- Holds a thigh of about 500 mm girth to an exoskeleton's thigh link, and opens to the front.
- Datum: limb axis; X forward, link on the −Y side with its face at Y −85.5.
- A bonded aluminium band, 46 high and 5 thick, inner radius 75, runs from the link round the back over 135°. It takes the limb's push, up to 430 N.
- A metal spacer, 21 × 46 and 5.5 thick, joins band and link at X 33.
- A strap, 44 × 2, is anchored at the back. Its end is 7 thick with its sewn tab and must not pull through.
- A hook-faced tape, 38 × 2, is riveted inside the free arm with a 4 mm rivet, head 7.5 × 1. Its end carries a doubler 30 long and 2 thick.
- Foam 5 thick lines the inside.
- The other leg passes close: stay within 86 mm of the axis on the +Y side.
- Behind a bent knee a lower cuff comes close.
- 60 a year.

Metal already carries the push, so this shell has to spread it, hold the soft parts and hide the band. I print it in PA12, because its pockets and tunnel would need slides in a mould.

The wall is 7 mm thick and 58 mm high. A channel 5.1 mm deep takes band and glue flush and leaves 1.9 mm outside it. A window frames the spacer, so the screws clamp metal only and nylon cannot creep under them.

At the back a block stands 9 mm proud with a tunnel 46 × 4.5 mm. The strap slides through; its 7 mm end cannot. The block's upper and lower edges are bevelled by 7 mm to keep clear of the lower cuff in deep knee bends.

On the free arm a pocket 2 mm deep holds the doubler, whose front wall takes the tape's pull off the rivet hole. The rivet's head is sunk 1 mm. The outer radius is 82 mm, inside the limit.

CAD program (build123d, mm):

```python
"""Thigh cuff."""

from math import cos, radians, sin
from build123d import *

SIDES = (-1, 1)


def polar(radius, angle):
    return radius * cos(radians(angle)), radius * sin(radians(angle))


def both(points):
    """The points and their mirror images across X."""
    return [(x, s * y) for x, y in points for s in SIDES]


COVER_GAP = 0.6  # total play of the spacer in its window and of the doubler in its pocket
CUFFS = {"thigh": (75, 33, 51, 184), "calf": (62, 28, 36, -175)}
CUFF_H = 58
CUFF_T = 7
CUFF_SEAT = 3.5
CUFF_BLOCK_W, CUFF_BLOCK_T, CUFF_BEVEL, CUFF_TUNNEL, CUFF_RIVET_BACK = 58, 9, 7, 4.5, 13
CUFF_EDGE_R = 2
CUFF_BAND_W, CUFF_BAND_T, CUFF_BAND_ARC, CUFF_SPACER_W, GLUE_LINE = 46, 5, 135, 21, 0.1
DOUBLER = (-22, 8)
RIVET_HEAD = (7.5, 1)
STRAP_W = 44
STRAP_T = 2
HOOK_W = 38
UP = (Align.CENTER, Align.CENTER, Align.MIN)


def holes(points, d, mouth, bottom, lead=0.0, plane=Plane.XY):
    """Holes along the plane's Z from mouth to bottom, with a 45 degree lead-in at the mouth."""
    way = 1 if bottom > mouth else -1
    with Locations(*[plane.location * Pos(x, y, mouth) * Rot(90 - 90 * way, 0, 0) for x, y in points]):
        Cylinder(d / 2, abs(bottom - mouth), align=UP, mode=Mode.SUBTRACT)
        if lead:
            Cone(d / 2 + lead, d / 2, lead, align=UP, mode=Mode.SUBTRACT)


def block(x, y, z, mode=Mode.ADD):
    """A box between the limits x, y and z."""
    with Locations((sum(x) / 2, sum(y) / 2, sum(z) / 2)):
        Box(abs(x[1] - x[0]), abs(y[1] - y[0]), abs(z[1] - z[0]), mode=mode)


def band_section(start, heading, moves, thickness, plane=Plane.XY):
    """The section of a bent strip. Its right face follows moves: a length, or (inner radius, angle to the left)."""
    at, edges = Vector(start), []
    left = lambda angle: Vector(polar(1, angle + 90))
    edges.append(Edge.make_line(at, at + left(heading) * thickness))
    for move in moves:
        if isinstance(move, tuple):
            radius, angle = move
            reach = radius + thickness if angle > 0 else -radius
            centre = at + left(heading) * reach
            edges += [Edge.make_three_point_arc(*[centre - left(heading + angle * f) * r for f in (0, 0.5, 1)]) for r in (reach, reach - thickness)]
            heading += angle
            at = centre - left(heading) * reach
        else:
            end = at + Vector(polar(move, heading))
            edges += [Edge.make_line(at + left(heading) * t, end + left(heading) * t) for t in (0, thickness)]
            at = end
    edges.append(Edge.make_line(at, at + left(heading) * thickness))
    return plane * Face(Wire(edges))


limb = "thigh"

radius, behind, reach, _ = CUFFS[limb]
outer = radius + CUFF_T
with BuildPart() as part:
    extrude(band_section((reach, outer), 180, [reach, (radius, 180), behind + 15], CUFF_T), CUFF_H / 2, both=True)
    fillet([e for e in part.edges().filter_by(Axis.Y) if e.center().Y > 0 and e.center().X > reach - 1], 18)
    fillet([e for e in part.edges().filter_by(Axis.Y) if e.center().Y < 0 and e.center().X > behind], 4)
    fillet([e for e in part.edges().filter_by(GeomType.CIRCLE) if e.radius > outer - 1], CUFF_EDGE_R)
    # The block at the back, with a tunnel for the strap; its bevels keep the two cuffs apart behind the bent knee
    with BuildSketch():
        with Locations((-outer, 0)):
            RectangleRounded(2 * CUFF_BLOCK_T, CUFF_BLOCK_W, 4)
        Circle(radius + 1, mode=Mode.SUBTRACT)
    extrude(amount=CUFF_H / 2, both=True)
    with BuildSketch(Plane.XZ):
        with Locations(*both([(-outer - CUFF_BLOCK_T, CUFF_H / 2)])):
            RegularPolygon(CUFF_BEVEL, 4)
    extrude(amount=CUFF_BLOCK_W, both=True, mode=Mode.SUBTRACT)
    extrude(band_section((0, outer + CUFF_TUNNEL), 180, [(outer, 180)], CUFF_TUNNEL), STRAP_W / 2 + 1, both=True, mode=Mode.SUBTRACT)
    # The groove along the inner arm, the hole in which the rivet's head is sunk, and the frame round the spacer
    extrude(band_section((reach - 26, outer + 1), 180, [reach - 26, (outer - 1.2, 30)], 2.2), 2, both=True, mode=Mode.SUBTRACT)
    holes([(reach - CUFF_RIVET_BACK, 0)], 4.2, -outer, -radius, plane=Plane.XZ)
    holes([(reach - CUFF_RIVET_BACK, 0)], RIVET_HEAD[0] + 0.7, -outer, RIVET_HEAD[1] - outer, plane=Plane.XZ)
    block((behind - 13, behind + 13), (0.5 - outer - CUFF_SEAT, 1 - outer), (3 - CUFF_H / 2, CUFF_H / 2 - 3))
    # The band's channel, the spacer's window and the doubler's pocket
    channel = band_section((behind + 16, 1 - radius), 180, [behind + 16, (radius - 1, -CUFF_BAND_ARC - 7)], 1 + CUFF_BAND_T + GLUE_LINE)
    extrude(channel, CUFF_BAND_W / 2 + 0.3, both=True, mode=Mode.SUBTRACT)
    with Locations((behind, -outer)):
        Box(CUFF_SPACER_W + COVER_GAP, 2 * CUFF_T, CUFF_BAND_W + COVER_GAP, mode=Mode.SUBTRACT)
    with Locations((reach - CUFF_RIVET_BACK + DOUBLER[1], radius)):
        Box(DOUBLER[1] - DOUBLER[0] + COVER_GAP, 2 * STRAP_T, HOOK_W + COVER_GAP, align=(Align.MAX, Align.CENTER, Align.CENTER), mode=Mode.SUBTRACT)

result = part.part
```
